A press frame has two side plates, 680 mm apart inside. Cross members low between them carry a scrap conveyor and an oil tank. One design should serve all four places; 240 are needed a year.

Datum: middle of the span, at the member's top face, which lies 20 mm above the side plates' bottom edges and 130 mm above the floor.

- Ends are joined permanently to the side plates.
- Conveyor: two M10 x 30 screws come down through 10 mm lugs at 190 mm either side of the middle. The lugs are 60 mm long across the member.
- Tank: two rubber mounts, 50 mm in diameter, stand 260 mm either side. Each has an M10 thread 12 mm deep, screwed from below with M10 x 30.
- Worst load is 3 kN, shared by the two tank mounts.
- Indoors, with some oil.

The load sits close to the ends, so a plain flat bar is enough. I take 80 x 20 mm S235, sawn to 680 mm, drilled and welded in.

Each mount puts 1.5 kN on the bar 80 mm from a side plate. Taking the ends as merely resting, that is 120 N·m. Less an 11 mm hole, the section modulus is 69·20²/6 = 4,600 mm³, which gives 26 N/mm².

The 80 mm width holds the 50 mm mounts and the 60 mm lugs. The 20 mm thickness gives the conveyor's M10 screws a full 20 mm of thread, and leaves 10 mm of the tank screws to enter their mounts.

Every bar gets both patterns: two M10 threads 380 mm apart and two 11 mm holes 520 mm apart. The spare holes cost less than keeping two kinds of bar.

The model, in CadQuery:

```python
"""Floor bearer. The origin lies on the floor, 130 mm below the middle of the bar's top face."""

import cadquery as cq

CLEARANCE = {4: 4.5, 5: 5.5, 6: 6.6, 8: 9, 10: 11, 12: 13.5, 16: 17.5, 24: 26}
FRAME_HALF = 400
FRAME_BOTTOM = 110
FRAME_PLATE = 60
FRAME_INNER = FRAME_HALF - FRAME_PLATE
FLOOR_BEARER_TOP = 130
TANK_MOUNT_SPACING = 520
TANK_MOUNT_SCREW = 10
CONVEYOR_LUG_SPACING = 380
CONVEYOR_LUG_SCREW = 10

result = (
    cq.Workplane("XY", origin=(0, 0, FRAME_BOTTOM))
    .box(2 * FRAME_INNER, 80, FLOOR_BEARER_TOP - FRAME_BOTTOM, centered=(True, True, False))
    .faces(">Z")
    .workplane(origin=(0, 0, FLOOR_BEARER_TOP))
    # Threaded holes
    .rarray(CONVEYOR_LUG_SPACING, 1, 2, 1)
    .hole(CONVEYOR_LUG_SCREW)
    .faces(">Z")
    .workplane(origin=(0, 0, FLOOR_BEARER_TOP))
    # Clearance holes
    .rarray(TANK_MOUNT_SPACING, 1, 2, 1)
    .hole(CLEARANCE[TANK_MOUNT_SCREW])
)
```
